Four of these uprights carry the top of a frame inside a mobile cabinet. Foot bars, shelf and top plate are aluminium.

All heights are from the foot bar on which the upright stands. From 136.3 to 141.1 mm it stands in a notch at the corner of a shelf, 30.05 mm each way and open on the two outer sides, where it is flush with the shelf's edges. The top plate's underside is at 679.1 mm. Flat bars, 6 × 30 mm, butt against one side at 213 and 511 mm. Cover panels are fixed with M4 screws at 171, 411 and 651 mm on the centreline, on the front face of the front pair and the rear face of the rear pair. The screws go in from outside only.

The worst load on the handle puts 220 N down on each rear upright. A forward push adds 50 N at the top of each. Annual need: 480.

The shelf's notch sets a 30 mm square, so a standard tube suits: 6063-T6 with 2 mm walls, sawn to 679.1 mm. Both ends are cut square and butt against foot bar and top plate for welding.

Strength is not the limit. Between shelf and top plate, 50 N × 269 mm / 1,961 mm³ gives 7 MPa. The wall is chosen for welding and for the panel screws. A 2 mm wall is too thin for a durable M4 thread, and nobody can hold a nut inside a closed tube, so rivet nuts go into 6 mm holes.

Those holes are drilled through both the front and the rear wall. Only one of each pair gets a nut, but the same piece then fits all four corners, and the fitter cannot mix up front and rear.

The part in FreeCAD (millimetres):

```python
"""Post. Here z is measured from the floor; the foot bar's top, on which the post stands, is at z = 138.94."""

import FreeCAD as App
import Part
from FreeCAD import Vector

SKIN = 1.21
PLATE = 4.76
SLAB = 7.94
RIVET_NUT_D = 6
DECK_Z = 825
CASTOR_H = 125
CHASSIS_TOP = CASTOR_H + SLAB
POST = 30
POST_WALL = 2
FOOT_T = 6
POST_Z = CHASSIS_TOP + FOOT_T
PANEL_TOP = DECK_Z - 1
TOP_Z = PANEL_TOP - SKIN
TOP_UNDER = TOP_Z - PLATE
PANEL_SCREW_Z = (310, 550, 790)
REAR = Vector(0, 1, 0)


def square_bar(side):
    """A square bar of the post's height, centred on the z axis."""
    return Part.makeBox(side, side, TOP_UNDER - POST_Z, Vector(-side / 2, -side / 2, POST_Z))


post = square_bar(POST).cut(square_bar(POST - 2 * POST_WALL))
for z in PANEL_SCREW_Z:
    hole = Part.makeCylinder(RIVET_NUT_D / 2, POST + 2, Vector(0, -(POST + 2) / 2, z), REAR)
    post = post.cut(hole)

result = post
Part.show(result)
```
